A mower's reel is driven by a spur pinion with 24 teeth, module 1.5, 20° and 15 mm wide, whose axis lies 45 mm away. Needed is the wheel on the reel's shaft. The shaft end is 19.98 mm in diameter and 18 mm long, with a 6 mm key 14 mm long; it begins 0.5 mm inside the face of a ball bearing whose inner ring measures 32 mm outside and whose outer ring stands still. A screw and a 30 mm washer clamp the wheel from the other end. The grease-filled case leaves a round space of 62 mm. The reel turns at up to 2,200 rpm, with 5.25 N m continuous and 13.5 N m when it hits something; to stop it, the motor brakes it with 17 N m at first. One per machine, 300 a year.

The centre distance settles the teeth: 2 × 45 / 1.5 = 60 in all, so this wheel has 36. Its tips measure 57 mm and clear the case by 2.5 mm.

Braking loads the teeth most: at 17 N m they carry 17 / 0.027 = 630 N. On 15 mm of width that bends them with about 630 / (15 × 1.5 × 0.38) = 74 MPa. Wear matters more, over long days at 2,200 rpm, so I choose 16MnCr5, case-hardened to 58 HRC with a tough core.

It is turned, broached, hobbed and hardened. The 20 mm bore is ground last, so that the teeth run true after the heat has moved them. Each tooth is 0.12 mm thin, for backlash.

A collar 30 mm across and 3 mm long faces the bearing. It presses on the inner ring alone and keeps the teeth off the outer one. With it the wheel is 18 mm long, as the shaft end is. Since that end begins 0.5 mm inside the bearing, the wheel stands 0.5 mm proud of it, and the washer clamps the wheel. The keyway is 6 mm wide and 2.8 mm deep.

The model, in build123d:

```python
"""Reel gear."""

import math
from build123d import *

MODULE = 1.5
REEL_TEETH = 36
GEAR_W = 15
BACKLASH = 0.12


def outline(points, radius=0, plane=Plane.XY):
    """A closed outline, its corners rounded."""
    if sum(a[0] * b[1] - a[1] * b[0] for a, b in zip(points, [*points[1:], points[0]])) < 0:
        points = points[::-1]
    with BuildSketch(plane) as sketch:
        Polygon(*points, align=None)
        if radius:
            fillet(sketch.vertices(), radius)
    return sketch.sketch


def turned(outside, inside=None, edge=0.5):
    """Half section of a turned piece from (diameter, length) steps that rise from z = 0; outer corners are chamfered."""
    def wall(steps):
        z, points = 0, []
        for d, length in steps:
            points += [(d / 2, z), (d / 2, z := round(z + length, 3))]
        return points
    ring = wall(outside) + wall(inside or [(0, sum(length for _, length in outside))])[::-1]
    ring, points = [Vector(p) for k, p in enumerate(ring) if p != ring[k - 1]], []
    for a, b, c in zip([ring[-1], *ring], ring, [*ring[1:], ring[0]]):
        if (b - a).cross(c - b).Z > 0 and b.X > 0 and min((b - a).length, (c - b).length) > 1.5 * edge > 0:
            points += [b + (a - b).normalized() * edge, b + (c - b).normalized() * edge]
        else:
            points.append(b)
    return outline([(p.X, p.Y) for p in points], plane=Plane.XZ)


def tooth_outline(teeth, module, angle, thickness, root_r, tip_r):
    """Involute teeth of this thickness on the pitch circle, the first centred on x."""
    pitch_r, involute = module * teeth / 2, lambda a: math.tan(a) - a
    base_r = pitch_r * math.cos(math.radians(angle))
    half = lambda r: thickness / 2 / pitch_r + involute(math.radians(angle)) - involute(math.acos(min(base_r / r, 1)))
    point = lambda r, a: (r * math.cos(a), r * math.sin(a))
    radii, step = [root_r + (tip_r - root_r) * k / 5 for k in range(6)], 2 * math.pi / teeth
    with BuildSketch() as sketch:
        with BuildLine():
            for a in (k * step for k in range(teeth)):
                Spline(*[point(r, a - half(r)) for r in radii])
                ThreePointArc(point(tip_r, a - half(tip_r)), point(tip_r, a), point(tip_r, a + half(tip_r)))
                Spline(*[point(r, a + half(r)) for r in radii[::-1]])
                ThreePointArc(point(root_r, a + half(root_r)), point(root_r, a + step / 2), point(root_r, a + step - half(root_r)))
        make_face()
    return sketch.sketch


def spur_outline(teeth):
    return tooth_outline(teeth, MODULE, 20, math.pi * MODULE / 2 - BACKLASH, MODULE * (teeth / 2 - 1.25), MODULE * (teeth / 2 + 1))


with BuildPart() as gear:
    revolve(turned([(30, 3), (MODULE * (REEL_TEETH + 2), GEAR_W)], [(20, GEAR_W + 3)], 0.3), Axis.Z)
    with BuildSketch(Plane.XY.offset(3)):
        Circle(MODULE * REEL_TEETH)
        add(spur_outline(REEL_TEETH), mode=Mode.SUBTRACT)
    extrude(amount=GEAR_W, mode=Mode.SUBTRACT)
    Box(6, 10 + 2.8, 60, align=(Align.CENTER, Align.MIN, Align.CENTER), mode=Mode.SUBTRACT)

result = gear.part
```
